Floor of a robot's power module; 300 yearly. Positions: x/y from the tower's axis, x forward.

- Below: flanges, M6, ±170 and ±320/±140.
- Tower frame: M6, 0 and ±110/±170, feet to y ±185. A 250 N push at 1.5 m lifts one row with 860 N.
- Batteries: M5, −242 and 182/±24; M6, −240 and 180/±70.
- M5: inverter 205 and 369/±100; fans −365/0 and ±80; service panel −360/149 and 229; hood 137/±267, 120/±269; rear cover −369 and −351/±112.
- Scanners, M5 from above: 318/188, 335/171, −296/−188, −313/−171. Camera, M3: 373/±12.
- Hood pins, 5: 379/±141.
- Boxes, M4, centre (pitch along x): −244/176 (154), −75/234 (74), 40/242 (74), −228/−232 (100), −40/−236 (64), 98/−234 (64, plug below), −240/−176 (74).
- Grommets, 28: −296 to −152 by 36/234; 156/±234; −152/−234.
- Earth: M5, 300/−212.
- Tablet's lead, 3 thick: down past the rear edge at y 0.

Air must rise outside the frame. Covers leave y ±288, x −389, nose radius 299 about x 136.

This is a flat plate with many holes, so I laser cut it from S235 and tap it. At 5 mm thick an M5 screw has a full diameter of thread, and most units need no nut. The tower frame's six M6 screws get pressed-in nuts, because a 250 N push pulls on one row of three with 860 N, about 290 N each.

The outline stays inside the covers: 2 clear at the flanks, 4 at the tail and about 5 beside the nose. The nose itself is cut straight at x 416.

Four slots a side, 50 x 22, let cooling air rise at y ±199. They start 3 outside the frame's feet, so the feet don't cover them.

The two holes for the hood's pins are reamed for a press fit, since they place the hood. A window, 36 x 20, lets the plug's leads down, and a notch in the rear edge is for a cable.

The part in CadQuery (millimetres):

```python
"""Deck."""

import math
import cadquery as cq

WALL = 4
DRAFT = 4
SLOT_TOP = 210
HOOD_R = 312
NOSE_X = 136
REAR_X = -402
REAR_HALF = 301
CAP_R = 149
TABLET_LEAD_AT = (0, 305)
SHELL_SCREW_Y = 112
SERVICE_X = -383
SERVICE_Y = 189
SERVICE_SCREWS = [(SERVICE_X + 23, SERVICE_Y + a * 40) for a in (-1, 1)]
PLATE_Z = 155
PLATE_T = 6
SHEET = 3
PLATE_TOP = PLATE_Z + PLATE_T
DECK_TOP, DECK_T = 335, 5
DECK_Z = DECK_TOP - DECK_T
DECK_SCREWS = [(x, y) for y in (-140, 140) for x in (-320, -170, 170, 320)]
TRAY_Z = PLATE_TOP + 15
DECK_GROMMETS = [*((x, 234) for x in (*range(-296, -151, 36), 156)), (-152, -234), (156, -234)]
DECK_REAR = -385
DECK_EARTH = (300, -212)
DECK_VENT_Y = 199
GROMMET_HOLE = 28
CLINCH_M6 = 8.7
BLOCK_W = 20
BLOCK_HOLE = 18
HOOD_BLOCK_HOLE = 34
HOOD_PIN_SEAT = 4.98
ANGLE_T = 4
ANGLE_SLOTS = (21, 39)
BRACKET_SCREW, BRACKET_PITCH = 21, 24
BATTERY_W = 130
PACK_GAP = 3
TUB_SCREW_Y = 24
PACK_X = -30
PACK_PITCH = BATTERY_W + PACK_GAP
STRAP_OFFSET = 70
PACK_L = 2 * PACK_PITCH + BATTERY_W
BRIDGE_BOLTS = [(x, y) for x in (-110, 0, 110) for y in (-170, 170)]
PANEL_SCREWS = [(-365, y) for y in (-80, 0, 80)]
TRAY_TOP = TRAY_Z + SHEET
UNITS = {
    "Motor controller": ((150, 100, 32), TRAY_TOP, [(72, 0, 90)]),
    "Computer": ((115, 105, 50), TRAY_TOP, [(252, -48, 0)]),
    "Charge diode": ((60, 24, 30), PLATE_TOP, [(220, 196, 180), (-200, 196, 0)]),
    "Fuse block": ((140, 56, 45), DECK_TOP, [(-244, 176, 0)]),
    "Main fuse": ((60, 30, 38), DECK_TOP, [(-75, 234, 0)]),
    "Main contactor": ((60, 56, 66), DECK_TOP, [(40, 242, 0)]),
    "Lamp breaker": ((86, 40, 62), DECK_TOP, [(-228, -232, 0)]),
    "Lamp contactor": ((50, 45, 76), DECK_TOP, [(-40, -236, 0)]),
    "Hood socket": ((50, 30, 20), DECK_TOP, [(98, -234, 0)]),
    "Loudspeaker": ((60, 60, 30), DECK_TOP, [(-240, -176, 0)]),
}
INVERTER_X, INVERTER_SCREWS = 287, [(x, y) for x in (-82, 82) for y in (-100, 100)]
SCANNERS = [(382, 235, 45), (-360, -235, -135)]
SCANNER_BACK = 58
CAMERA_H = 25
NOSE_CAMERA = (419, 270)
COLUMN_TOP = 1616
LEAN = math.tan(math.radians(DRAFT))
SIDES = {"right": -1, "left": 1}


def at(x, y, z=0, turn=0):
    """A place, turned about the vertical."""
    return cq.Location((x, y, z), (0, 0, 1), turn)


def unit_frames(name):
    _, z, stands = UNITS[name]
    return [at(x, y, z, turn) for x, y, turn in stands]


def unit_screws(z):
    """The screws of all units on one level."""
    return [frame * at(way * (size[0] / 2 + 7), 0, SHEET) for name, (size, floor, _) in UNITS.items() if floor == z for frame in unit_frames(name) for way in (-1, 1)]


def angle_screws(frames):
    return [frame * at(-x, 0, ANGLE_T) for frame in frames for x in ANGLE_SLOTS]


def bracket_screws(frames):
    return [frame * at(-BRACKET_SCREW, way * BRACKET_PITCH / 2) for frame in frames for way in (-1, 1)]


def in_plan(places):
    return [p.toTuple()[0][:2] for p in places]


SCANNER_BRACKETS = [at(x, y, DECK_Z, turn) * at(-SCANNER_BACK, 0) for x, y, turn in SCANNERS]
CAMERA_BRACKET = at(NOSE_CAMERA[0] - CAMERA_H, 0, DECK_Z)
WALL_AT_DECK = (DECK_TOP - SLOT_TOP) * LEAN + WALL
BLOCKS = {
    "Rear shell": [at(x, side * (REAR_HALF - WALL_AT_DECK), DECK_TOP, 90 * side) for side in (-1, 1) for x in (-270, -30)],
    "Hood": [at(NOSE_X, 0, DECK_TOP, turn) * at(HOOD_R - WALL_AT_DECK - 0.2, 0) for turn in (-30, 30)],
    "Cap": [at(0, 0, 0, turn) * at(CAP_R - WALL - 0.35, 0, COLUMN_TOP + SHEET) for turn in (-157.5, -67.5, 67.5, 157.5)],
}
HOOD_BLOCKS = [at(NOSE_X, 0, DECK_TOP, 83 * side) * at(HOOD_R - WALL_AT_DECK - 0.2, 0) for side in SIDES.values()]
HOOD_BRACKETS = [block * at(-HOOD_BLOCK_HOLE, side * BLOCK_W / 2, 0, -90 * side) for block, side in zip(HOOD_BLOCKS, SIDES.values())]
SHELL_BRACKETS = [cq.Location((REAR_X + WALL + (DECK_Z - SLOT_TOP) * LEAN, side * SHELL_SCREW_Y, DECK_Z), (0, 1, 0), 180) for side in SIDES.values()]
PACK_TRAY_SCREWS = [(PACK_X + a * (PACK_L / 2 + 14), b * TUB_SCREW_Y) for a in (-1, 1) for b in (-1, 1)]
TIE_PITCH = PACK_L + 24
TIE_BOLTS = [(PACK_X + a * TIE_PITCH / 2, b * STRAP_OFFSET) for a in (-1, 1) for b in (-1, 1)]


def block_holes(*shells):
    return [block * at(-BLOCK_HOLE, 0) for shell in shells for block in BLOCKS[shell]]


deck = (
    cq.Workplane("XY")
    .box(430 - DECK_REAR, 2 * 286, DECK_T, centered=(False, True, False))
    .translate((DECK_REAR, 0, 0))
    .edges("|Z and >X")
    .fillet(284)
    .edges("|Z and <X")
    .fillet(36)
)
deck = deck.pushPoints([(NOSE_CAMERA[0] + 22, 0)]).rect(50, 300).cutBlind(DECK_T)
deck = deck.rarray(60, 2 * DECK_VENT_Y, 4, 2).slot2D(50, 22).cutBlind(DECK_T)  # cooling air rises to the ballasts
socket = (
    cq.Workplane("XY")
    .pushPoints(in_plan(unit_frames("Hood socket")))
    .box(36, 20, DECK_T, centered=(True, True, False))
    .edges("|Z")
    .fillet(4)
)
deck = deck.cut(socket)
deck = deck.pushPoints([(DECK_REAR, TABLET_LEAD_AT[0])]).slot2D(24, 14, 90).cutBlind(DECK_T)
for d, points in (
    (GROMMET_HOLE, DECK_GROMMETS),
    (CLINCH_M6, BRIDGE_BOLTS),
    (6.6, DECK_SCREWS),
    (5.5, in_plan(bracket_screws(SCANNER_BRACKETS))),
    (3.4, in_plan(bracket_screws([CAMERA_BRACKET]))),
    (HOOD_PIN_SEAT, in_plan(block_holes("Hood"))),
    (6, TIE_BOLTS),
    (5, [DECK_EARTH, *PACK_TRAY_SCREWS, *PANEL_SCREWS, *SERVICE_SCREWS, *in_plan(angle_screws(HOOD_BRACKETS + SHELL_BRACKETS)), *((INVERTER_X + x, y) for x, y in INVERTER_SCREWS)]),
    (4, in_plan(unit_screws(DECK_TOP))),
):
    deck = deck.pushPoints(points).circle(d / 2).cutBlind(DECK_T)

result = deck
```
